Once the coils are in a small motor's stator, each of its 24 slots must be closed toward the bore, so that no wire can work its way into the 0.35 mm air gap and touch the turning rotor. Measured from the motor's axis, the steel lips beside the slot's mouth end at 39 mm radius and leave 2.4 mm open; behind them the slot's insulation leaves a width of 5.1 mm, which grows to 5.9 mm at 42 mm radius. The slot is 70 mm long and its insulation 76 mm, the coils carry 230 V and can reach 130 °C, the stator is varnished afterwards, and the yearly need is 72,000.

The closure has to bridge a 2.4 mm mouth and insulate the coils from the steel lips, in very little depth. It is a shallow channel of polyester film 0.25 mm thick.

Its back lies against the lips at 39 mm radius. It is 5.1 mm wide, so it laps each lip by about 1.4 mm and can't slip out through the mouth. Its two sides reach 3 mm into the slot, between the coils and the slot's insulation. A flat strip would leave an open seam along each edge, where a wire could reach the steel; the lapped sides close it.

At 76 mm it is as long as the slot's insulation, so both protect the coils 3 mm past each end of the steel.

The film is cut on a steel-rule die and creased hot, which suits 72,000 a year. Varnish then bonds it in place.

CAD program (OpenSCAD, mm):

```openscad
// Slot wedge.

$fn = 96;

STACK = 70;
SLOTS = 24;
TOOTH = 4.6;
SLOT_IN = 39;
LINER_T = 0.25;
LINER_CUFF = 3;
LINER_LAP = 3;

half = 180 / SLOTS;

// Half the width at radius r between two parallel-sided teeth, inset from their flanks.
function slot_half_width(r, inset = 0) = r * tan(half) - (TOOTH / 2 + inset) / cos(half);

// Points on an arc of radius r about c, from angle a0 to a1.
function arc(c, r, a0, a1, steps = $fn / 4) =
    [for (i = [0:steps]) let (a = a0 + (a1 - a0) * i / steps) c + r * [cos(a), sin(a)]];

// Section of sheet t thick that lines the slot from radius r0 to r1, bent to an inside radius of t.
module bent(t, r0, r1) {
    w0 = slot_half_width(r0, t);
    w1 = slot_half_width(r1, t);
    x = r0 + 2 * t;
    y = w0 + 2 * t * tan(half) - 2 * t / cos(half);  // centre of the bend
    end = [r1 + t * sin(half), w1 - t * cos(half)];  // inner corner of the square-cut end

    polygon(concat(
        [[r1, w1]],
        arc([x, y], 2 * t, 90 + half, 180),
        arc([x, -y], 2 * t, 180, 270 - half),
        [[r1, -w1], [end.x, -end.y]],
        arc([x, -y], t, 270 - half, 180),
        arc([x, y], t, 180, 90 + half),
        [end]
    ));
}

module cap() {
    rotate([90, 0, 90])
        linear_extrude(height = STACK + 2 * LINER_CUFF, center = true)
            bent(LINER_T, SLOT_IN, SLOT_IN + LINER_LAP);
}

cap();
```
